In a bench tile saw, this part keeps the blade's water off the motor and wiring, and carries the motor. Heights count from the table top, y backwards from the blade's plane.

It fits between two steel walls, 301.6 mm apart inside, on a floor at -153.8, and must shed water past a rear panel at y = 221. The table's underside, at -1.5, rests on it with up to 100 N. The motor (5.8 kg, 101 mm square) has its face at y = 39.2 and its 17 mm shaft at -56, 43 mm off centre, with four M6 bolts on an 80 mm circle; a 90 x 2 mm O-ring in its face seals against this part, round the holes for shaft and bolts. A jammed blade adds 5.4 Nm. Below, a water tray reaches back to y = 106.5, its top at -114. From the shaft, guards are held at (±66, -20) and (±96, -44), and a bracket at (68, 15) and (93, 15). We need 20,000 a year.

Water must find no joint between roof and motor wall, so I fold both from one sheet of 1.2 mm DC01, with a shelf and a foot below. At 20,000 a year a blanking die pays; the folds follow on a brake.

The sheet is folded close round the motor, 2.8 mm above it and 3.3 mm below, which keeps the flat panel that carries it short and stiff. The shelf then steps back over the tray to a riser at y = 110, 3.5 mm clear of it. The roof runs 8 mm past the rear panel as an eave.

Laps 16 mm wide on roof and motor wall take spot welds to the side walls and are mitred where they meet. Shelf and riser have none: they stop 2.4 mm short of each wall, and sealer closes that gap. The 7.1 mm holes take clinched standoffs for the guards, the 5 mm ones clinched studs for the bracket. Powder coat goes on after welding.

The part in FreeCAD (millimetres):

```python
"""Deck. Roof with an eave, and the motor's wall, folded close above and below the motor; laps for spot welds"""

import math

import FreeCAD as App
import Part
from FreeCAD import Vector

BASE_Z = -155
BLADE_D = 180
CUT_DEPTH = 34
BLADE_X = 43
AXIS_Z = CUT_DEPTH - BLADE_D / 2
SHEET = 1.2
WALL_X = 152
WALL_END_Y = 221
INSIDE_X, FLOOR_Z = WALL_X - SHEET, BASE_Z + SHEET
DIVIDER_Y = 38
SHELF_Z = -111
RISER_Y = 110
EAVE = 8
LAP = 16
STANDOFF_D = 7.1
CLEAR = {4: 4.5, 5: 5.5, 6: 6.6}  # ISO 273 clearance holes
TABLE_T = 1.5
KNIFE_X = 132
SHOE_Y = (12.5, 23.5)
SHOE_SCREWS = [(x, sum(SHOE_Y) / 2) for x in (-21, 4)]
RETAINER_STUDS = [(x, -41) for x, _ in SHOE_SCREWS]
GUARD_EARS = [(-96, -44), (96, -44)]
PLATE_SCREWS = [(-66, -20), (66, -20)]
MOTOR_PCD = 80
SHAFT_HOLE = 20


def rounded(points, radii):
    """Edges along points, their square corners rounded to radii."""
    edges, start = [], points[0]
    for before, corner, after, radius in zip(points, points[1:], points[2:], radii):
        a = (before - corner).normalize() * radius
        b = (after - corner).normalize() * radius
        middle = corner + (a + b) * (1 - math.sqrt(0.5))
        edges.append(Part.LineSegment(start, corner + a).toShape())
        edges.append(Part.Arc(corner + a, middle, corner + b).toShape())
        start = corner + b
    return [*edges, Part.LineSegment(start, points[-1]).toShape()]


def folded(points, t, r=None):
    """Section of sheet t thick, folded square along the outer face of its first fold, with inside radius r (t if left out)."""
    outer, r = [Vector(*p) for p in points], r or t
    legs = [(b - a).normalize() for a, b in zip(outer, outer[1:])]
    inward = [legs[0].cross(legs[1]).cross(leg) * t for leg in legs]
    inner = [p + a + b for p, a, b in zip(outer, [Vector(), *inward], [*inward, Vector()])]
    radii = [(r + t, r) if before.dot(after) > 0 else (r, r + t) for before, after in zip(inward, legs[1:])]
    edges = [
        *rounded(outer, [radius for radius, _ in radii]),
        Part.LineSegment(outer[-1], inner[-1]).toShape(),
        *rounded(inner[::-1], [radius for _, radius in radii[::-1]]),
        Part.LineSegment(inner[0], outer[0]).toShape(),
    ]
    return Part.Face(Part.Wire(edges))


def channel(half, web, tip, t, r=None):
    """U section: the web's outer face lies at web, the legs' outer faces at +-half and their ends at tip."""
    return folded([(-half, tip), (-half, web), (half, web), (half, tip)], t, r)


def hole(x, z, d):
    """Drill of diameter d through the motor's wall."""
    return Part.makeCylinder(d / 2, 2, Vector(x, DIVIDER_Y, z), Vector(0, 1, 0))


top = -TABLE_T
profile = folded([(WALL_END_Y + EAVE, top), (DIVIDER_Y, top), (DIVIDER_Y, SHELF_Z), (RISER_Y, SHELF_Z), (RISER_Y, FLOOR_Z),
                  (RISER_Y + LAP, FLOOR_Z)], SHEET)
roof = (
    channel(INSIDE_X, top, top - LAP, SHEET)
    .extrude(Vector(0, 0, WALL_END_Y - DIVIDER_Y - 3 * SHEET))
    .rotated(Vector(), Vector(1, 0, 0), 90)
    .translated(Vector(0, WALL_END_Y, 0))
)
wall = (
    channel(INSIDE_X, DIVIDER_Y, DIVIDER_Y + LAP, SHEET)
    .extrude(Vector(0, 0, top - SHELF_Z - 6 * SHEET))
    .translated(Vector(0, 0, SHELF_Z + 3 * SHEET))
)
mitre = (  # the laps meet in a mitre
    Part.makeBox(2 * INSIDE_X, 2 * LAP, 1, Vector(-INSIDE_X, 0, -0.5))
    .rotated(Vector(), Vector(1, 0, 0), -45)
    .translated(Vector(0, DIVIDER_Y + 2 * SHEET, top - 2 * SHEET))
)
half_width = INSIDE_X - 2 * SHEET
deck = (
    profile.extrude(Vector(0, 0, 2 * half_width))
    .translated(Vector(0, 0, -half_width))
    .rotated(Vector(), Vector(1, 1, 1), 120)  # x to y, y to z, z to x
    .fuse([roof, wall])
    .cut(mitre)
)

holes = [hole(KNIFE_X + x, z, 5) for x, z in RETAINER_STUDS]
holes.append(hole(BLADE_X, AXIS_Z, SHAFT_HOLE))
for angle in (45, 135, 225, 315):
    a = math.radians(angle)
    holes.append(hole(BLADE_X + MOTOR_PCD / 2 * math.cos(a), AXIS_Z + MOTOR_PCD / 2 * math.sin(a), CLEAR[6]))
holes += [hole(BLADE_X + x, AXIS_Z + z, STANDOFF_D) for x, z in GUARD_EARS + PLATE_SCREWS]
deck = deck.cut(holes).removeSplitter()

result = deck
Part.show(result)
```
